A folding propeller blade would be up to 14 mm thick if moulded solid, and would sink as it cools. We want a core, round which the blade is then moulded in glass-filled nylon. Nylon over the core should not be much thicker than 4.5 mm. This core is for rotors that turn clockwise from above, four an aircraft, 4,000 a year.

Datum: the pivot's axis at the root's mid-height, x out along the blade. A knurled bush, 14 mm across and 14 long, is pressed in on that axis. The root is 14 mm thick with a 19 mm radius.

| x, mm | Chord | Leading edge ahead of x axis | Pitch | Thickness |
|---|---|---|---|---|
| 21 | 37 | 18 | 0° | 13 |
| 165 | 91 | 33 | 17° | 11.5 |
| 400 | 60 | 23 | 11° | 8.4 |
| 550 | 42 | 15 | 9° | 5.4 |

At 2,800 rpm the blade pulls 7.8 kN on its pivot.

The core must bond with what is moulded over it and shrink alike, so it is the same PA6-GF30, injection moulded.

It is a twisted strip that follows the blade's mean line. Its thickness is 35 % of the blade's, held between 1.6 and 4.4 mm. At the 13 mm shank that leaves 4.3 mm of nylon on each face, so neither shot is thick enough to sink much. The strip ends at 550 mm, because beyond that the blade is thin enough alone. It also narrows, from 56 mm at the widest chord to 10 mm at its end, as the thick part of the aerofoil does.

Towards the pivot it narrows as well, to 31 mm, and ends in an eye of 15.5 mm radius. A boss there runs the root's full 14 mm, so the bush sits in one piece of nylon from face to face. A flat on the eye takes the gate, and the second shot buries what is left of it.

The model, in CadQuery:

```python
"""Clockwise spar."""

import math
import cadquery as cq

BLADE_ROWS = [(21, 18.4, -18.4, 0, 13), (50, 19, -21, 5, 13), (100, 26, -40, 15, 12.5), (165, 33, -58, 17, 11.5), (260, 30, -52, 14, 10.5),
              (400, 23, -37, 11, 8.4), (550, 15, -27, 9, 5.4), (640, 9, -22, 8, 3.2), (660, 4.5, -20.5, 8, 2.6), (671, -2, -19, 8, 2)]
BLADE_ROOT = (19, 24, 14)
BLADE_LAND = 1
BLADE_DROOP = 5
BLADE_BUSH = 14
BLADE_SHANK = (15.5, 165)  # the lands grow by this much, from this station in, so that the aerofoil runs out into the root's full section
SPAR_EDGES = [(0.08, 0.93), (0.07, 0.94), (0.04, 0.85), (0.04, 0.66), (0.04, 0.6), (0.05, 0.54), (0.1, 0.34)]  # at each of the first rows, as parts of the chord
SPAR_T, SPAR_SHARE, SPAR_EYE = (1.6, 4.4), 0.35, (15.5, 10)  # least and most; its part of the blade's thickness; radius of its eye and of the boss
SPAR_GATE = 15


def tan(degrees):
    return math.tan(math.radians(degrees))


def spar_section(row, hand):
    """The spar's section across x, with a narrow land at each edge; hand 1 leads toward +y."""
    x, lead, trail, _, _ = row
    front, back = SPAR_EDGES[BLADE_ROWS.index(row)]
    parameters = [0, 0.1, 0.22, 0.4, 0.62, 0.83, 1]
    places = [front + (back - front) * f for f in parameters]
    thick = [min(max(blade_thickness(row, f) * SPAR_SHARE, SPAR_T[0]), SPAR_T[1]) for f in places]
    top, under = (
        cq.Edge.makeSpline(
            [cq.Vector(x, hand * (lead - f * (lead - trail)), blade_middle(row, f) + side * t / 2) for f, t in zip(places, thick)],
            parameters=parameters,
        )
        for side in (1, -1)
    )
    return cq.Wire.assembleEdges([
        top,
        cq.Edge.makeLine(top.endPoint(), under.endPoint()),
        under,
        cq.Edge.makeLine(under.startPoint(), top.startPoint()),
    ])


def blade_thickness(row, f):
    """It is thickest at a fifth of the chord, so that its mass lies forward."""
    land = BLADE_LAND + BLADE_SHANK[0] * max(0, 1 - row[0] / BLADE_SHANK[1]) ** 2
    return land + (row[4] - land) * 3.5 * math.sqrt(f) * (1 - f) ** 2


def blade_middle(row, f):
    """Height of the mean line at the fraction f of the chord: pitch, camber and droop."""
    x, lead, trail, pitch, _ = row
    camber = (lead - trail) * min(pitch, 10) * 0.012 * f * (1 - f)
    return (lead - f * (lead - trail)) * tan(pitch) + camber - BLADE_DROOP * (x / BLADE_ROWS[-1][0]) ** 2


SPAR_SPANS = [BLADE_ROWS[:4], BLADE_ROWS[3:len(SPAR_EDGES)]]  # shank and working length


def spar(hand):
    """A twisted strip with an eye, and a boss for the bush that lies flush in the blade's root."""
    (r, boss), half = SPAR_EYE, BLADE_ROOT[2] / 2
    piece = (
        cq.Workplane("XY")
        .moveTo(0, -r)
        .lineTo(BLADE_ROOT[1], -r)
        .lineTo(BLADE_ROOT[1], r)
        .lineTo(0, r)
        .threePointArc((-r, 0), (0, -r))
        .close()
        .extrude(SPAR_T[1] / 2 + 0.1, both=True, taper=1)
    )
    gate = cq.Workplane("YZ", origin=(-SPAR_GATE, 0, 0)).rect(4 * r, 4 * r).extrude(-r)
    piece = piece.cut(gate)
    for span in SPAR_SPANS:
        strip = cq.Solid.makeLoft([spar_section(row, hand) for row in span])
        piece = piece.union(cq.Workplane(obj=strip))
    eye = (
        cq.Workplane("XZ")
        .polyline([(0, -half), (boss - 0.2, -half), (boss, 0), (boss - 0.2, half), (0, half)])
        .close()
        .revolve(360, (0, 0), (0, 1))
    )
    bush = cq.Workplane("XY").circle(BLADE_BUSH / 2).extrude(half, both=True)
    return piece.union(eye).cut(bush)


result = spar(-1)
```
